One rib on each side of a drone's hull hangs the equipment floor and two cross frames from the wing's tubes, 200 a year. With y aft and z up from the aircraft's datum, the tubes are 34 mm at (-62, 7.6) and 12 mm at (30, 5); the frames' faces lie at y = -132 and 234, with slots 30 mm high at z = -65 and 12 mm at z = -46; the floor's 50 x 4 mm tongues come at y = -30 and 100, z = -56; a shelf rests at z = 38 with 16 mm slots at y = -48 and 28, and a 20 mm strap round it at y = 0. The hull's inside falls from z = -61 aft to -92 in front, small leads cross near z = -23 at about y = -108, -38 to -16 and 44 to 60, thick ones at y = 115 to 135 above z = 9, and the rib bears about 100 N at 3.5 g, plus up to 850 N from a landing-leg beam on its inner flank, which lies at z = 0 to 30 and ends at y = -82.

Nearly everything meets this rib at right angles, so a flat plate with slots and tenons does the job: 4 mm birch plywood, laser-cut and sealed. The cut places every neighbour but the leg beam, which is glued flat to the rib's side.

Both tubes pass through round holes with 0.1 mm of glue all round. The large one takes most of the load. The leg beam is glued on from y = -132 to -82, so it pushes 45 mm ahead of the large tube, and the small one, 92 mm further aft, holds against it. That puts 850 x 137 / 92 = 1270 N on the large tube, and 1370 N with the equipment's 100 N: over 34 x 4 mm, 10 MPa. The small one takes 850 x 45 / 92 = 420 N, or 9 MPa over 12 x 4 mm. Birch plywood bears about 20 MPa in its plane, even in its weaker direction. About 13 mm of wood remain above the large hole.

The lower edge follows the hull and is bonded to it. The top is flat at z = 38 under the shelf, with two tenons and a shallow notch for the strap. Behind the shelf it falls to z = 14 and on to -30 at the rear frame, so the thick leads cross over it. Three slots, 20 mm high at z = -23, pass the small leads between the floor and the tubes.

CAD program (build123d, mm):

```python
"""Centre rib. Hangs the floor and the frames from the wing's two tubes.

Drawn flat: X is the aircraft's y (aft), Y its z (up), from the same datum. Z = 0 is the middle of the plywood, 114 mm to the side of the aircraft's middle.
"""

import math
from bisect import bisect
from build123d import *

BOND = 0.1
EDGE = 0.9                    # half the thickness of a trailing edge
POD_WALL = 2.0
PLY = 4
ROOT = (-206, 110, 31, -103, 16.5, -128, 0)
POD_HALF = ((0, -658, 876, 168, -290, 134, -228, 1), (50, -633, 868, 155, -280, 126, -223, 1), (100, -580, 768, 124, -248, 103, -204, 1),
            (150, -502, 630, 91, -200, 70, -174, 0.85), (200, -412, 510, 67, -152, 44, -149, 0.6), (250, -333, 410, 53, -120, 28, -134, 0.35),
            (300, -281, 305, 43, -104, 21, -128, 0.15), (345, -251, 208, 38, -103, 18, -128, 0.05), (400, -228, 148, 34, -103, 17, -128, 0),
            (460, -212, 119, 32, -103, 16.5, -128, 0), (510, *ROOT), (612, *ROOT))
POD = tuple((-r[0], *r[1:]) for r in POD_HALF[:0:-1]) + POD_HALF
CONE_Y, DROOP = 596, 34       # the tail cone starts here, and sinks by so much to its end
MAIN_FRAME_Y = -134
REAR_FRAME_Y = 236
FLOOR_Z = -54
RIB_TOP = 38
SIDE_SHELF_YS = (-60, 42)
SIDE_SHELF_TENONS = ((-48, 28), 16)
SIDE_TENONS = ((-30, 100), 50)
RIB_TENONS = ((-65, 30), (-46, 12))
SLEEVE, SLEEVE_AT = (34, 1.9), (-62, 7.6)     # y and z. It carries wings and booms, in bending and twist
REAR_TUBE, REAR_TUBE_AT = (12, 1), (30, 5)    # it takes the wings' rear pins
FLOOR_HALF = (98, 112)
CENTRE_RIB_X = FLOOR_HALF[1] + PLY / 2
BACKUP_Y = 0
STRAP = (20, 1.2)


def along(rows, x):
    """The row at x, on curves that pass through the given rows and never overshoot them."""
    k = min(max(bisect([r[0] for r in rows], x) - 1, 0), len(rows) - 2)
    step = rows[k + 1][0] - rows[k][0]
    t = (x - rows[k][0]) / step

    def rate(j, i):
        j = min(max(j, 0), len(rows) - 2)
        return (rows[j + 1][i] - rows[j][i]) / (rows[j + 1][0] - rows[j][0])

    def slope(j, i):
        p, q = rate(j - 1, i), rate(j, i)
        return 2 * p * q / (p + q) if p * q > 0 else 0

    return [(1 + 2 * t) * (1 - t) ** 2 * rows[k][i] + t * (1 - t) ** 2 * step * slope(k, i)
            + t * t * (3 - 2 * t) * rows[k + 1][i] + t * t * (t - 1) * step * slope(k + 1, i) for i in range(1, len(rows[0]))]


def steps(a, b, count):
    return [a + (b - a) * k / count for k in range(count + 1)]


def crowded(count, last=1.0):
    """Shares from 0 to last that lie closest at the start, and closer again at the end."""
    return [last * ((1 - math.cos(t)) / (1 - math.cos(2.6))) for t in steps(0, 2.6, count)[:-1]] + [last]


def hump(s, crest, lead=0.5, trail=1.0, fall=0.0):
    """One side of an aerofoil: 0 at the nose (s = 0) and tail (s = 1), 1 at the crest."""
    decay = lead / crest - trail / (1 - crest) - 2 * fall * crest
    return (s / crest) ** lead * ((1 - s) / (1 - crest)) ** trail * math.exp(decay * (crest - s) + fall * (crest ** 2 - s * s))


def spot(rows, x, s, side):
    """The point of the upper (side 1) or lower (-1) skin at the share s of the chord."""
    nose, tail, crown, crest, belly, keel, body = along(rows, x)
    y = nose + s * (tail - nose)
    if side > 0:
        high = crown * hump(s, (crest - nose) / (tail - nose), fall=1.8 * body)
    else:
        high = belly * hump(s, (keel - nose) / (tail - nose), 0.5 + 0.3 * body, 1 - 0.5 * body)
    sink = DROOP * (max(y - CONE_Y, 0) / (POD_HALF[0][2] - CONE_Y)) ** 2
    return Vector(x, y, side * (high + EDGE * s) - sink)


def normal(rows, x, s, side):
    s = min(max(s, 2e-4), 0.995)
    span = spot(rows, x + 0.5, s, side) - spot(rows, x - 0.5, s, side)
    chord = spot(rows, x, s + 1e-4, side) - spot(rows, x, s - 1e-4, side)
    return span.cross(chord).normalized() * side


def under(rows, x, y, side, depth=0.0):
    """The point at x, y that lies depth under the skin, and the skin's normal there."""
    out = Vector(0, 0, side)
    for _ in range(5):
        u = x + out.X * depth
        nose, tail = along(rows, u)[:2]
        s = min(max((y + out.Y * depth - nose) / (tail - nose), 0), 1)
        out = normal(rows, u, s, side)
    return Vector(x, y, (spot(rows, u, s, side) - out * depth).Z), out


def web(rows, a, b, thickness, wall, count=20, low=None, high=None):
    """The outline of a flat frame that stands between the skins from a to b: X along it, Y up."""
    a, b = Vector(*a), Vector(*b)
    way = (b - a).normalized()
    faces = [Vector(way.Y, -way.X) * (k * thickness / 2) for k in (1, -1)]
    sides = []
    for side, flat in ((1, high), (-1, low)):
        spots = [a + (b - a) * s for s in (steps(0, 1, count) if a.Y == b.Y else crowded(count))]
        sides.append([Vector(a.dot(way), flat), Vector(b.dot(way), flat)] if flat is not None else
                     [Vector(p.dot(way), side * min(side * under(rows, (p + f).X, (p + f).Y, side, wall + BOND)[0].Z for f in faces)) for p in spots])
    edges = [Edge.make_line(*p) if len(p) == 2 else Edge.make_spline(p) for p in sides]
    return Face(Wire([*edges, *(Edge.make_line(sides[0][k], sides[1][k]) for k in (0, -1))]))


def holes(spots, d):
    """Round holes for a sketch."""
    return [Face(Wire.make_circle(d / 2, Plane((*p, 0)))) for p in spots]


def tenons(spots, across, along_, play=0.0):
    """Tenons for a sketch, or with play their mortises."""
    return [Face.make_rect(across + 2 * play, along_ + 2 * play, Plane((*p, 0))) for p in spots]


front, back = MAIN_FRAME_Y + PLY / 2, REAR_FRAME_Y - PLY / 2
with BuildPart() as rib:
    with BuildSketch():
        add(web(POD, (CENTRE_RIB_X, front), (CENTRE_RIB_X, back), PLY, POD_WALL))
        Polygon((front - 1, RIB_TOP), (SIDE_SHELF_YS[1], RIB_TOP), (70, 14), (back + 1, -30), (back + 1, 150), (front - 1, 150), align=None, mode=Mode.SUBTRACT)
        add(tenons([(y, RIB_TOP) for y in SIDE_SHELF_TENONS[0]], SIDE_SHELF_TENONS[1], 2 * PLY))
        add(tenons([(BACKUP_Y, RIB_TOP)], STRAP[0] + 4, 6), mode=Mode.SUBTRACT)      # the strap's way
        for y, (z, height) in zip((front, back), RIB_TENONS):
            add(tenons([(y, z)], 2 * PLY, height))
        add(holes([SLEEVE_AT], SLEEVE[0] + 2 * BOND) + holes([REAR_TUBE_AT], REAR_TUBE[0] + 2 * BOND), mode=Mode.SUBTRACT)
        add(tenons([(y, FLOOR_Z - PLY / 2) for y in SIDE_TENONS[0]], SIDE_TENONS[1], PLY, BOND), mode=Mode.SUBTRACT)
        for y, length in ((-100, 26), (-25, 40), (46, 56)):      # cable ways
            with Locations((y, -23)):
                SlotOverall(length, 20, mode=Mode.SUBTRACT)
    extrude(amount=PLY / 2, both=True)

result = rib.part
```
